In our tap-off unit the breaker's pads are 45 mm apart, but the cable lugs need 55. The middle phase runs straight. Please design the bar for the outer two, one stepping up and one down: 4,000 a year, 400 A continuous in air at 50 °C.

Measure from the breaker's M10 pad. It lies in a recess 33 mm wide that begins 16.5 mm to its left; the breaker's case ends 14 mm to its right. The lug, up to 42 mm wide with an M10 hole, sits 90 mm right and 10 mm aside, on the bar's front. The terminal block begins 46.5 mm right. There, two ribs 30.6 mm apart and 5 high hold the bar's edges, and an M6 thread waits 60 mm right and 10 aside. Pad and block are level.

The installer must be able to fit the lug with one spanner, from the front.

Everything lies on one level, so the step can be cut instead of bent. A flat bar also serves both outer phases: the lower one is the same blank turned over, with its stud pressed in from the other face.

I laser it from 6 mm ETP copper, 30 mm wide, and tin it for the joints. That leaves 1.5 mm each side in the breaker's recess and 0.3 mm between the ribs.

The bar stays straight until it is clear of the case, 16.5 mm from the pad, and must be in its lane at 46.5 mm. The 10 mm step therefore takes 30 mm, a slope of 1 in 3.

Full section carries 400 / 180 = 2.2 A/mm². Beside the 6.6 mm screw hole it is 400 / (23.4 x 6) = 2.9 A/mm², the highest between pad and lug.

An M10 stud is pressed into a drilled 10 mm hole. It cannot turn, so the lug's nut needs only one spanner.

The part in FreeCAD (millimetres):

```python
"""Spreader. From an outer pad to its stud; the lower one is turned over.

The pad's middle is at x = -3.5, y = 0. Drawn as the upper bar: x runs right, y up, z to the front.
"""

import FreeCAD as App
import Part
from FreeCAD import Vector

KNOB_X = -117
PITCH = 45
BAR_W = 30
BAR_T = 6
BAR_HOLE = 11
PAD_SPAN = 227
LOAD_X = KNOB_X + PAD_SPAN / 2
LANE = 55
BLOCK = (90, 250)
BLOCK_X = 88
LUG_X = LOAD_X + 90
BAR_SCREW_X = LOAD_X + 60


def holes(d, places, reach=12):
    return [Part.makeCylinder(d / 2, 2 * reach, Vector(x, y, -reach)) for x, y in places]


def lug_holes(y):
    return holes(6.6, [(BAR_SCREW_X, y)]) + holes(10, [(LUG_X, y)])


def spread(start, step):
    """Outline of a bar that steps aside, 1 in 3, to its lane."""
    mouth = BLOCK_X - BLOCK[0] / 2
    middle = [(start - BAR_W / 2, 0), (mouth - 3 * abs(step), 0), (mouth, step), (LUG_X + BAR_W / 2, step)]
    return [Vector(x, y - BAR_W / 2, 0) for x, y in middle] + [Vector(x, y + BAR_W / 2, 0) for x, y in middle[::-1]]


outline = spread(LOAD_X, LANE - PITCH)
bar = Part.Face(Part.makePolygon(outline + outline[:1])).extrude(Vector(0, 0, BAR_T))
bar = bar.cut(holes(BAR_HOLE, [(LOAD_X, 0)]) + lug_holes(LANE - PITCH))

result = bar
Part.show(result)
```
